Seven blades steer the supply air of an indoor air conditioner up or down, are set by hand and must stay as set; that makes 14,000 a year. They stand one above the other at 28 mm pitch in a neck 620 wide, 204 high and 37 deep, each turning on two 3 mm grooved pins, 12 long, that pass 3.3 mm holes in the neck's 1.5 mm cheeks, 9 mm behind its front edge. A wave washer at one end needs a gap of 0.7 mm to give its friction of about 0.05 N m, and from a rest position 10° upward every blade must turn at least 25° either way, including the outermost ones, whose pins lie 18 mm from the neck's top and bottom.

The blade needs a slim, even section with a bore for its pins. An extruded profile of 6063-T6 gives both at once, and 14,000 x 0.618 = 8,650 m a year pays for the die. It is sawn to length and powder coated.

The nose is a 6 round about a 3 bore, which leaves 1.5 of wall for the grooved pins to grip. Behind it the section tapers to a 1.5 tail, which begins 10 from the pin.

The tail ends 29 from the pin. With 18 to the neck's floor, the lowest blade's tail can swing about 27° down from its rest position; a tail much over 30 would miss the 25° asked for.

At 618 long, the blade has 2 of play in the neck: 0.7 for the wave washer and 1.3 at the other end, which floats. So the neck's width may stray a little without jamming the blade.

CAD program (FreeCAD, mm):

```python
"""Blade."""

import math
import FreeCAD as App
import Part
from FreeCAD import Vector

T = 1.5
BLADE_NOSE = 6
BLADE_TAPER = 10
BLADE_TAIL = 29
BLADE_PIN = 3
BLADE_L = 618


def on_circle(d, angles):
    return [(d / 2 * math.cos(math.radians(a)), d / 2 * math.sin(math.radians(a))) for a in angles]


thin = T / 2
start = -BLADE_L / 2
tail = BLADE_TAIL - thin

top, front, bottom = [Vector(start, y, z) for y, z in on_circle(BLADE_NOSE, (75, 180, -75))]
taper_bottom = Vector(start, BLADE_TAPER, -thin)
tail_bottom = Vector(start, tail, -thin)
tail_end = Vector(start, BLADE_TAIL, 0)
tail_top = Vector(start, tail, thin)
taper_top = Vector(start, BLADE_TAPER, thin)

profile = Part.Wire([
    Part.Arc(top, front, bottom).toShape(),
    Part.LineSegment(bottom, taper_bottom).toShape(),
    Part.LineSegment(taper_bottom, tail_bottom).toShape(),
    Part.Arc(tail_bottom, tail_end, tail_top).toShape(),
    Part.LineSegment(tail_top, taper_top).toShape(),
    Part.LineSegment(taper_top, top).toShape(),
])
blade = Part.Face(profile).extrude(Vector(BLADE_L, 0, 0))
pin = Part.makeCylinder(BLADE_PIN / 2, BLADE_L, Vector(start, 0, 0), Vector(1, 0, 0))

result = blade.cut(pin)
Part.show(result)
```
